A small linear slide in a desktop engraver needs a base that holds its rods and motor in line. Datum: centre of the base's upper face; X across, Y along the travel, Z up.

1. Mounting: four M4 screws at (±39, ±54), on standoffs 8 mm high.
2. Four rod holders at (26, ±49) and (-22, ±49). Their M3 screws reach 2.7 mm below the upper face. Each holder has a 2 mm peg, 0.9 mm long, 6.5 mm nearer the middle.
3. Motor bracket: M2 screws at (34.7, -23) and (34.7, 16), reaching 2.2 mm below the upper face. The motor's can, 15 mm in diameter, lies at X = 39, Z = 8 from Y = 24 to 35. Its wires drop beside it.
4. A carriage runs between the holders, no lower than Z = 0.6. Its fork reaches X = -24.5 round the rod at X = -22, Z = 5.
5. Loads: 2.5 N of weight, 3 N of thrust in a stall.
6. Room: 48 mm to either side of the centre, 141 mm in length.
7. The machine must stay light. 20,000 a year.

At 20,000 a year a progressive die is worth its tool, and it puts every hole in one fixed relation. I use 1 mm galvanised steel, which needs no paint.

The sheet is 90 x 120 mm. A large opening in the middle saves about 39 g, net of the lip that is bent from it. Flanges restore the stiffness: 5 mm up along the sides, and down to 4 mm below the upper face at the ends. The right flange stops at Y = 20 to leave the motor and its wires free. A lip bent up from the opening's left edge guards the second rod and ends 1 mm short of the fork.

One millimetre holds only two turns of M3, so the rod screws get 4.2 mm holes for clinch nuts. The M2 threads are tapped in drawn collars, 1.8 mm deep in all.

The mounting seats are 4.3 mm wide and open at the ends. The 2.2 mm holes take the holders' pegs. Four 3.5 mm holes are for the die's pilots.

The model, in CadQuery:

```python
"""Sled base."""

import math
import cadquery as cq

CORNER_R = 1
SHEET, BEND_R = 1, 1
BASE_W, BASE_L, BASE_R = 90, 120, 3
MOUNT_X, MOUNT_Y, SEAT_W = 39, 54, 4.3  # open seats for the four screws
RIM_H, LEFT_RIM, RIGHT_RIM = 5, (-44, 44), (-44, 20)
END_RIM_Y, END_RIM_W, END_RIM_H, END_RECESS = 55.5, 58, 4, 64
OPENING_X, OPENING_L, THROAT_W, THROAT_L = (-35, 30), 76, 34, 105
LIP_X, LIP_EDGE, LIP_L, LIP_H, LIP_SLOT, LIP_SLOT_Y = -34, -25.5, 70, 5, (7, 1.6), 28  # guard along the second rod
PILOT_Y, PILOT_D = 41, 3.5
M2_COLLAR_H = 0.8
CLINCH_SHANK = (4.2, 0.9)
RELIEF = 1
MAIN_X = 26
GUIDE_X = -22
HOLDER_Y = 49
PEG_AT = 6.5
PEG_HOLE = 2.2
MOTOR_SCREWS = [(34.7, -23), (34.7, 16)]
MOUNTS = [(x, y) for x in (-MOUNT_X, MOUNT_X) for y in (-MOUNT_Y, MOUNT_Y)]
HOLDERS = [(x, y) for x in (MAIN_X, GUIDE_X) for y in (-HOLDER_Y, HOLDER_Y)]


def span(x0, x1, y0, y1):
    """A rectangle of sheet by its edges."""
    return (
        cq.Workplane("XY")
        .moveTo((x0 + x1) / 2, (y0 + y1) / 2)
        .rect(abs(x1 - x0), abs(y1 - y0))
        .extrude(-SHEET)
    )


def rim(length, height, shelf=0):
    """A flange that leaves the sheet's face at the origin toward +X and is bent up; a shelf is bent on from its top."""
    inner, outer = BEND_R, BEND_R + SHEET
    section = cq.Workplane("XZ").lineTo(0, -SHEET).radiusArc((outer, inner), -outer)
    if shelf:
        section = (
            section.lineTo(outer, height - outer)
            .radiusArc((outer + inner, height - SHEET), inner)
            .lineTo(shelf, height - SHEET)
            .lineTo(shelf, height)
            .lineTo(inner + outer, height)
            .radiusArc((inner, height - outer), -outer)
        )
    else:
        section = section.lineTo(outer, height).lineTo(inner, height)
    return section.lineTo(inner, inner).radiusArc((0, 0), inner).close().extrude(length / 2, both=True)


def base_blank():
    """The flat part of the sled base, with a root for each flange."""
    blank = cq.Workplane("XY").rect(BASE_W, BASE_L).extrude(-SHEET).edges("|Z").fillet(BASE_R)
    for s in (-1, 1):
        blank = blank.cut(span(-END_RECESS / 2, END_RECESS / 2, s * (END_RIM_Y - RELIEF), s * BASE_L))
        blank = blank.union(span(-END_RIM_W / 2, END_RIM_W / 2, 0, s * END_RIM_Y))
    opening = (
        span(*OPENING_X, -OPENING_L / 2, OPENING_L / 2)
        .union(span(-THROAT_W / 2, THROAT_W / 2, -THROAT_L / 2, THROAT_L / 2))
        .edges("|Z")
        .fillet(CORNER_R)
    )
    blank = blank.cut(opening).union(span(OPENING_X[0], LIP_X, -LIP_L / 2, LIP_L / 2))
    for x, y in MOUNTS:
        blank = blank.cut(cq.Workplane("XY").moveTo(x, y).circle(SEAT_W / 2).extrude(-SHEET))
        blank = blank.cut(span(x - SEAT_W / 2, x + SEAT_W / 2, y, math.copysign(BASE_L, y)))
    return blank


PILOTS = [(x, y) for x in (-MOUNT_X, MOUNT_X) for y in (-PILOT_Y, PILOT_Y)]
PEGS = [(x, y - math.copysign(PEG_AT, y)) for x, y in HOLDERS]
LIP_SLOT_X = LIP_EDGE - 1.8 - LIP_SLOT[1] / 2

base = base_blank()
for side, (y0, y1) in ((-1, LEFT_RIM), (1, RIGHT_RIM)):
    base = base.union(
        rim(y1 - y0, RIM_H)
        .rotate((0, 0, 0), (0, 0, 1), 90 - 90 * side)
        .translate((side * BASE_W / 2, (y0 + y1) / 2, 0))
    )
for s in (-1, 1):
    base = base.union(
        rim(END_RIM_W, END_RIM_H - SHEET)
        .rotate((0, 0, 0), (1, 0, 0), 180)
        .rotate((0, 0, 0), (0, 0, 1), 90 * s)
        .translate((0, s * END_RIM_Y, -SHEET))
    )
base = base.union(rim(LIP_L, LIP_H, LIP_EDGE - LIP_X).translate((LIP_X, 0, 0)))
base = base.union(
    cq.Workplane("XY").pushPoints(MOTOR_SCREWS).circle((2 + SHEET) / 2).extrude(-(SHEET + M2_COLLAR_H))
)
base = (
    base.pushPoints(MOTOR_SCREWS)
    .hole(2)  # M2
    .pushPoints(HOLDERS)
    .hole(CLINCH_SHANK[0])
    .pushPoints(PILOTS)
    .hole(PILOT_D)
    .pushPoints(PEGS)
    .hole(PEG_HOLE)
)
base = base.cut(
    cq.Workplane("XY", origin=(0, 0, LIP_H))
    .pushPoints([(LIP_SLOT_X, -LIP_SLOT_Y), (LIP_SLOT_X, LIP_SLOT_Y)])
    .slot2D(*LIP_SLOT, 90)
    .extrude(-SHEET)
)

result = base
```
